We need the rear support for a folding boom's hinge pin; it also carries the road lock. Take the 30 mm pin's axis as datum. The part is welded to the open end of an 80 × 80 mm box arm, whose centre lies 85 mm straight below the pin and whose axis is parallel to it. A bought spring bolt, with an M24 × 1.5 body threaded over 18 mm, sits 100 mm straight above the pin and points at the wing. The wing's lug passes 10.5 mm in front of the arm's end face.

The pin pushes sideways with up to 8.6 kN. On the road the bolt pushes sideways with 4 kN. The front support is a separate part, and both pin holes must line up after welding. It works outdoors. We need 80 a year.

One flat plate can do three jobs here: close the arm, hold the pin and hold the bolt. I laser-cut it from 10 mm S355, weld it on and powder coat it.

The lower part is 90 mm wide and overlaps the 80 mm arm by 5 mm at the sides and below, which leaves a ledge for the weld. Above that the flanks taper to a 30 mm radius round the bolt. The plate is 260 mm high.

The bolt decides the bending: 4 kN × 145 mm down to the arm's top edge, over a 90 × 10 section (13,500 mm³), gives 43 MPa. The pin gives 29 MPa there, and presses its hole with 8,600 ÷ (30 × 10) = 29 MPa.

Welding would pull finished holes out of line. So the 30 mm eye is opened together with the front support afterwards, and the M24 × 1.5 thread is cut then too. The bolt body's 18 mm of thread stands 8 mm through the plate, 2.5 mm short of the lug.

The model, in build123d:

```python
"""Lock ear, drawn lying flat: the pin's axis is z, and +y is up on the machine."""

import math
from build123d import *

LOW_Z = 545
FOLD_Z = 630
BUSH = (30, 38, 25, 46, 4)
EAR_T = 10
EAR_R = 32
EAR_FOOT = 90
BOLT_R = 100
BOLT_THREAD = (24, 1.5, 18)
UP = (0, 0, 1)
STANDING = (Align.CENTER, Align.CENTER, Align.MIN)


def boss(diameter, spots, way, length, mode=Mode.ADD):
    with Locations(*[Plane(spot, z_dir=way) for spot in spots]):
        Cylinder(diameter / 2, length, align=STANDING, mode=mode)


def drill(diameter, spots, way, depth):
    boss(diameter, spots, way, depth, Mode.SUBTRACT)


def pair(distance):
    return (-distance / 2, distance / 2)


def eye_outline(radius, left, right):
    """A lug: round about the origin, with straight flanks down to the two ends of its foot."""
    def touch(point, side):
        turn = math.atan2(point[1], point[0]) + side * math.acos(radius / math.hypot(*point))
        return radius * math.cos(turn), radius * math.sin(turn)

    with BuildSketch() as outline:
        with BuildLine():
            Polyline(touch(left, -1), left, right, touch(right, 1))
            ThreePointArc(touch(right, 1), (0, radius), touch(left, -1))
        make_face()
    return outline.sketch


# The hinge's rear ear: it closes the hinge arm's end, and carries the road lock
waist = -EAR_R
head = eye_outline(EAR_R - 2, *[(x, waist - BOLT_R) for x in pair(EAR_FOOT)])
with BuildPart() as ear:
    with BuildSketch():
        with Locations((0, waist)):
            Rectangle(EAR_FOOT, FOLD_Z + waist - LOW_Z + EAR_FOOT / 2, align=(Align.CENTER, Align.MAX))
        with Locations((0, BOLT_R)):
            add(head)
    extrude(amount=EAR_T)
    drill(BUSH[0], [(0, 0, 0)], UP, EAR_T)
    drill(BOLT_THREAD[0], [(0, BOLT_R, 0)], UP, EAR_T)

result = ear.part
```
